- Keeps a fixed wheel axle from turning or sliding out of a carriage, yet comes off quickly when a wheel is changed.
- The 25 mm axle ends just outside a flat steel wall, 5 mm thick. Across its top it has a slot 5.4 mm wide, whose flat floor is 8.5 mm above the axle's centre. The slot begins 0.2 mm inside the wall's outer face.
- Endwise force on the axle: up to 440 N either way. Turning force: only the drag of two ball bearings.
- Beside the axle, a switch begins 33 mm from its centreline. The wall reaches 85 mm above the axle's centre.
- The spot is splashed and out of sight.
- 80 a year.

A flat plate can do both jobs: its lower edge lies on the slot's floor and stops rotation, and its faces stop the axle endwise. It is 5 mm thick, which leaves 0.2 mm on each side in the 5.4 mm slot.

The plate is 54 mm wide, so it stays 6 mm clear of the switch, and 28 mm high. Two 6 mm holes, 32 mm apart and 25 mm above the axle's centre, take M5 screws into the wall. They sit well outside the axle's own hole.

The endwise force acts at most 16.5 mm below the screws: 440 × 16.5 = 7,260 N mm. Across the 42 mm left between and beside the holes, that is about 41 MPa.

I cut it from stainless 304 on the laser. It needs no coating, which would eat into the small side clearance and chip whenever the axle is drawn.

CAD program (build123d, mm):

```python
"""Keeper. The origin is the middle of the face that lies on the wall, 22.5 above the axle's centre; y is up, z points out."""

from build123d import *

SIDES = (-1, 1)
UP = (0, 0, 1)
STANDING = (Align.CENTER, Align.CENTER, Align.MIN)
KEEPER_W, KEEPER_H, KEEPER_T, KEEPER_SEAT, KEEPER_PITCH, KEEPER_SCREW_Z = 54, 28, 5, 8.5, 32, 25


def holes(mouths, way, d, depth):
    """Holes in the piece that is being built."""
    with Locations(*[Plane(mouth, z_dir=way) for mouth in mouths]):
        Cylinder(d / 2, depth, align=STANDING, mode=Mode.SUBTRACT)


def plate(size, places=(), d=0):
    """A rectangular plate on z = 0, with holes."""
    with BuildPart() as piece:
        Box(*size, align=STANDING)
        if places:
            holes([(x, y, 0) for x, y in places], UP, d, size[2])
    return piece.part


screw_y = KEEPER_SCREW_Z - KEEPER_SEAT - KEEPER_H / 2

result = plate((KEEPER_W, KEEPER_H, KEEPER_T), [(s * KEEPER_PITCH / 2, screw_y) for s in SIDES], 6)
```
